Two toothed pulleys and two 6002 bearings share this shaft in a robot's roll drive. Taking the lower bearing's underside as datum, the 15 mm bearing bores lie at 0 to 9 and 11 to 20 mm, with a loose spacer between; a pulley with a 12 mm bore follows from 22 to 51 mm, and a second one from 51 to 64 mm. One 4 × 4 × 32 mm key drives both pulleys, a 1 mm retaining ring holds the bearings from below, and an M5 screw with a washer clamps the pulleys from above. The first pulley's belt pulls with about 710 N at 36.5 mm, the second's with about 200 N the other way at 57.5 mm; the torque between the pulleys reaches 9.1 N m, reversing, at up to 1,000 rpm. The yearly need is 300.

Everything is stacked from one collar, 19 mm across, between 20 and 22 mm. The bearings are held against it from below by the ring in its groove, the pulleys from above by the end screw.

The shaft is turned from C45 and its 15 mm journal ground to m5, so the inner rings sit tight. The pulley end is 11.98 mm and stops 0.5 mm short of the upper pulley's face, so that the washer clamps the pulley.

Taking the first pulley's belt alone, the step above the collar bends with 710 N × 14.5 mm = 10.3 N m, which is 61 MPa on 12 mm. The other belt pulls against it and eases this. Belt pretension comes on top.

The key seat is 2.5 mm deep. In the upper pulley about 8.5 mm of key works, so the shaft's flank sees 1,510 / (8.5 × 2.5) = 71 MPa. The M5 thread leaves only 1 mm below the key seat, and this is the shaft's weak spot.

The model, in build123d:

```python
"""Idler shaft, upright as it runs. Heights are above the robot's table: the lower bearing's underside, the brief's datum, lies at z = 271."""

import math
from collections import namedtuple
from build123d import *

UP = (0, 0, 1)
DOWN = (0, 0, -1)
AHEAD = (1, 0, 0)
PITCH = {2.5: 0.45, 3: 0.5, 4: 0.7, 5: 0.8, 6: 1, 8: 1.25, 10: 1.5, 12: 1.75}  # ISO 261 coarse
CORE = {2.5: 2.05, 3: 2.5, 4: 3.3, 5: 4.2, 6: 5, 8: 6.8, 10: 8.5, 12: 10.2}  # tap drills
DRILL_POINT = 140
Holes = namedtuple("Holes", "kind d points way depth through", defaults=[False])  # kind: drill, tap, ream or flat (a counterbore)


class Radius(float):
    """The size of a square outside corner of a turned profile that is rounded instead of chamfered."""


def tangents(circles):
    """Direction of the outward normal on each straight of a line drawn anticlockwise round circles (x, y, r); r < 0 is a hollow curve."""
    return [math.atan2(b[1] - a[1], b[0] - a[0]) - math.acos((a[2] - b[2]) / math.dist(a[:2], b[:2])) for a, b in zip(circles, circles[1:] + circles[:1])]


BEARING, BEARING_Z = (15, 32, 9), (271, 282)  # 6002
JOURNAL = BEARING[0] + 0.01  # ground to m5
HOUSING_Z = (268, 291)
IDLER_D, IDLER_COLLAR, IDLER_KEY, PINION_Z, WHEEL_Z = 12, 19, (4, 32, 2.5), 293, (322, 335)
IDLER_KEY_Z, CIRCLIP_GROOVE = 316.5, (14.3, 1.1)


def outline(circles, z=0.0, grow=0.0):
    """The face inside the line round the circles, at height z, larger all round by grow."""
    if len(circles) == 1:
        return Face(Wire.make_circle(circles[0][2] + grow, Plane((*circles[0][:2], z))))
    normals, edges = tangents(circles), []
    on = lambda c, a: (c[0] + (c[2] + grow) * math.cos(a), c[1] + (c[2] + grow) * math.sin(a), z)
    for k, c in enumerate(circles):
        before, after = normals[k - 1], normals[k]
        turn = (after - before) % math.tau - math.tau * (c[2] < 0)
        edges += [Edge.make_three_point_arc(on(c, before), on(c, before + turn / 2), on(c, after)), Edge.make_line(on(c, after), on(circles[(k + 1) % len(circles)], after))]
    return Face(Wire(edges))


def slot(x, y, width, travel):
    return [(x - travel, y, width / 2), (x + travel, y, width / 2)]


def corners(profile):
    """The points (r, z) of a profile whose corners may carry a third number, their chamfer or Radius."""
    points = []
    for before, point, after in zip(profile[-1:] + profile[:-1], profile, profile[1:] + profile[:1]):
        ways = [tuple((q - p) / math.dist(point[:2], other[:2]) for p, q in zip(point[:2], other)) for other in (before, after)]
        points += [(point[0] + point[2] * r, point[1] + point[2] * z) for r, z in ways] if len(point) > 2 else [point]
    return points


def half_section(profile):
    rounded = [point for point in profile if isinstance(point[-1], Radius)]
    face = Face(Wire.make_polygon([(r, 0, z) for r, z in corners([point[:2] if point in rounded else point for point in profile])]))
    for r, z, size in rounded:
        face = face.fillet_2d(size, [face.vertices().sort_by_distance((r, 0, z))[0]])
    return face


def facing(point, way):
    """The place at a point whose z runs along way."""
    return Plane(point, x_dir=(0, 1, 0) if abs(way[2]) < 0.5 and abs(way[1]) < 1e-9 else (1, 0, 0) if abs(way[2]) > 0.5 or abs(way[0]) < 1e-9 else (0, 0, 1), z_dir=way).location


def sink(*hole_sets):
    """Cuts holes. A blind thread is drilled three pitches deeper, a blind reamed hole 1.5 deeper; both end in the drill's point."""
    tools = []
    for holes in hole_sets:
        r, deep = holes.d / 2, holes.depth
        pilot, extra = (CORE[holes.d] / 2, 3 * PITCH[holes.d]) if holes.kind == "tap" else (r - 0.1, 1.5) if holes.kind == "ream" else (r, 0)
        tip = pilot / math.tan(math.radians(DRILL_POINT / 2))
        end = [(0, deep)] if holes.through or holes.kind == "flat" else [(pilot, deep), (pilot, deep + extra)] * bool(extra) + [(0, deep + extra + tip)]
        tool = Solid.revolve(half_section([(0, 0), (r, 0), (r, deep), *end]), 360, Axis.Z)
        tools += [facing(point, holes.way) * tool for point in holes.points]
    add(tools, mode=Mode.SUBTRACT)


def thread_depth(engaged, m):
    return math.ceil(2 * (engaged + 1.6 * PITCH[m])) / 2


IDLER_TOP = WHEEL_Z[1] - 0.5
IDLER_PROFILE = [(0, HOUSING_Z[0]), (JOURNAL / 2, HOUSING_Z[0], 0.5), (JOURNAL / 2, BEARING_Z[0] - CIRCLIP_GROOVE[1]), (CIRCLIP_GROOVE[0] / 2, BEARING_Z[0] - CIRCLIP_GROOVE[1]), (CIRCLIP_GROOVE[0] / 2, BEARING_Z[0]), (JOURNAL / 2, BEARING_Z[0]),
                 (JOURNAL / 2, HOUSING_Z[1]), (IDLER_COLLAR / 2, HOUSING_Z[1], 0.3), (IDLER_COLLAR / 2, PINION_Z, 0.3), (IDLER_D / 2 - 0.01, PINION_Z), (IDLER_D / 2 - 0.01, IDLER_TOP, 0.5), (0, IDLER_TOP)]
IDLER_HOLES = [Holes("tap", 5, [(0, 0, IDLER_TOP)], DOWN, thread_depth(7.5, 5))]


def key_seat(shaft, key, z):
    """DIN 6885 A: the seat of a key on the +x side of a shaft, about height z."""
    wide, long, deep = key
    return Plane((shaft / 2 - deep, 0, z), x_dir=UP, z_dir=AHEAD) * outline(slot(0, 0, wide, (long - wide) / 2))


with BuildPart() as shaft:
    revolve(half_section(IDLER_PROFILE), Axis.Z)
    extrude(key_seat(IDLER_D, IDLER_KEY, IDLER_KEY_Z), amount=IDLER_KEY[0], dir=AHEAD, mode=Mode.SUBTRACT)
    sink(*IDLER_HOLES)

result = shaft.part
```
